- Spaces and keeps 16 loose rollers in a miniature linear guide, in two rows of eight.
- Datum: the inner corner of a fixed square bar that stands on its corner. One row runs on each of the two faces beside it.
- Rollers: 1.59 mm in diameter, 1.4 long, middles 0.83 mm up each face, axes across the travel.
- Opposing tracks lie parallel to the faces, 1.59 mm away.
- Room: the table's web stands 1.56 mm from the corner; the bar's seat begins 2.54 mm up each face. At full stroke 21.7 mm of length is free.
- Motion: 6.35 mm at about 64 mm/s, driven by the rollers; no outside load.
- The rollers must stay in when the filled cage is handled, and it must be impossible to insert one turned.
- The small tracks slide in past it from one end.
- Yearly need: 2,400.

Sixteen small pockets with retaining lips would be slow to cut, and 2,400 a year justify a mould. PA6 is springy enough for a roller to click in and for the lips to spring off the tool.

The cage is a V that straddles the bar's corner. Its legs are 1.2 mm thick, centred in the 1.59 mm gap, so 0.2 mm stays free on each side and only the rollers touch the tracks. The legs reach 2.3 mm up the faces, short of the seat, and a spine about 1.2 mm thick joins them in front of the web.

Each window wraps its roller with 0.06 mm of play. Its opening is 1.53 mm, so two lips hold the 1.59 mm roller. The window is 1.46 mm long, too short for a roller turned sideways.

A 2.5 mm pitch leaves 0.85 mm between windows. The length of 20.5 mm leaves 0.6 mm at each end at full stroke. Bevelled ends guide the tracks in.

The model, in CadQuery:

```python
"""Cage. A V that straddles the large way's inner corner, which is its origin."""

import math
import cadquery as cq

ROOT2 = math.sqrt(2)
LEAD_IN = 0.3  # bevel on the outside of each leg's ends
ROLLER_D = 1.59
ROLLER_L = 1.4
ROLLERS, ROLLER_PITCH, ROLLER_UP = 8, 2.5, 0.83  # a row; its middle lies so far up the way's face
CAGE_L, CAGE_T, CAGE_LEG, CAGE_SPINE, CAGE_FILLET = 20.5, 1.2, 2.3, 1, 0.4
WINDOW_PLAY, WINDOW_LIP = 0.06, 0.03  # each window wraps its roller, which clicks in past two lips
CAGE_GAP = (ROLLER_D - CAGE_T) / 2
SIDES = (-1, 1)
FORWARD = (0, 1, 0)
ROLLER_YS = [(k - (ROLLERS - 1) / 2) * ROLLER_PITCH for k in range(ROLLERS)]


def on_way(up, off, row=1):
    """(x, z) from the large way's inner corner: so far up its face and so far off it, in the upper or lower row."""
    return (up - off) / ROOT2, row * (up + off) / ROOT2


def roller_planes(row):
    """The middle of each roller of a row in its cage, with z along the roller."""
    x, z = on_way(ROLLER_UP, ROLLER_D / 2, row)
    return [cq.Plane(origin=(x, y, z), xDir=FORWARD, normal=(1, 0, row)) for y in ROLLER_YS]


window = (
    cq.Workplane("XY")
    .cylinder(ROLLER_L + WINDOW_PLAY, (ROLLER_D + WINDOW_PLAY) / 2)
    .union(cq.Workplane("XY").box(ROLLER_D - 2 * WINDOW_LIP, ROLLER_D, ROLLER_L + WINDOW_PLAY))
)

back = -CAGE_GAP * ROOT2 - CAGE_SPINE
corner = (-CAGE_GAP * ROOT2, 0)
leg = [
    on_way(CAGE_LEG, CAGE_GAP),
    on_way(CAGE_LEG, CAGE_GAP + CAGE_T),
    (back, back + (CAGE_GAP + CAGE_T) * ROOT2),
]
cage = (
    cq.Workplane("XZ", origin=(0, CAGE_L / 2, 0))
    .polyline([corner, *leg, *[(x, -z) for x, z in reversed(leg)]])
    .close()
    .extrude(CAGE_L)
    .edges(cq.selectors.NearestToPointSelector((corner[0], 0, 0)))
    .fillet(CAGE_FILLET)
)
# Lead-ins for the small ways, on the outside of each leg
cage = cage.faces(">(-1,0,1) or >(-1,0,-1)").edges("<Y or >Y").chamfer(LEAD_IN)

for row in SIDES:
    for plane in roller_planes(row):
        cage = cage.cut(cq.Workplane(obj=window.val().moved(plane.location)))

result = cage
```
